Design the moving half of a hinge for a light cabinet door.
- The door is 4 mm ABS, bent to an outside radius of 690 mm, 172 mm wide, 0.13 kg. It has no holes.
- Datum: the hinge axis, upright. The door's edge is 13.5 mm to one side; its outer face is 4 mm in front of the axis.
- Two fixed lugs stand 74.8 mm apart. A 3 mm steel pin enters from each and reaches 12 mm past the lug's inner face.
- The door swings 104° by hand.
- The hinge shows from outside and takes the door's colour.
- One design must serve left and right doors.
- Two per cabinet, 300 a year.

With no holes in the door, the joint has to be a bond. The knuckle is 8 mm thick at the axis and runs flush with the door's face up to 0.3 mm from its edge. There it steps back into a lap that reaches 22 mm behind the door. Over 74 mm of height this gives about 1,600 mm² of glue area. The lap's face follows the door's inner radius with 0.1 mm for the glue.

The height leaves 0.4 mm at each lug. A 3.3 mm bore runs right through and turns freely on both pins. The part is the same above and below its middle, so turned over it fits the other door.

I print it solid in ABS, which bonds and paints like the door. It stands upright on a brim: the bore comes out round, and the door's weight bends the lap within the layers, not across them.

The model, in OpenSCAD:

```openscad
// Door knuckle. The door's tab. Z is the hinge's axis, the door lies toward -X, the cabinet toward +Y.

$fn = 96;

WALL = 4;
LOW_R = 690;
DOOR_HW = 172;
TAB_Z = [186, 260];
HINGE_X = 184;
KNUCKLE_R = 4;
HINGE_PIN = 3;
LAP = 22;
HINGE_ANGLE = asin(HINGE_X / (LOW_R - KNUCKLE_R));
DOOR_EDGE = LOW_R * (HINGE_ANGLE - asin(DOOR_HW / LOW_R)) * PI / 180;  // from the hinge to the door's edge

height = TAB_Z[1] - TAB_Z[0];

// laps behind the door, clear of its curved inner face
module lap() {
    intersection() {
        translate([-DOOR_EDGE - LAP, 0])
            square([DOOR_EDGE + LAP, KNUCKLE_R]);
        translate([0, LOW_R - KNUCKLE_R])
            circle(LOW_R - WALL - 0.1, $fn = 2880);
    }
}

module profile() {
    difference() {
        union() {
            circle(KNUCKLE_R);
            translate([-DOOR_EDGE + 0.3, -KNUCKLE_R])
                square([DOOR_EDGE - 0.3, 2 * KNUCKLE_R]);
            lap();
        }
        circle(HINGE_PIN / 2 + 0.15);
    }
}

linear_extrude(height = height, center = true)
    profile();
```
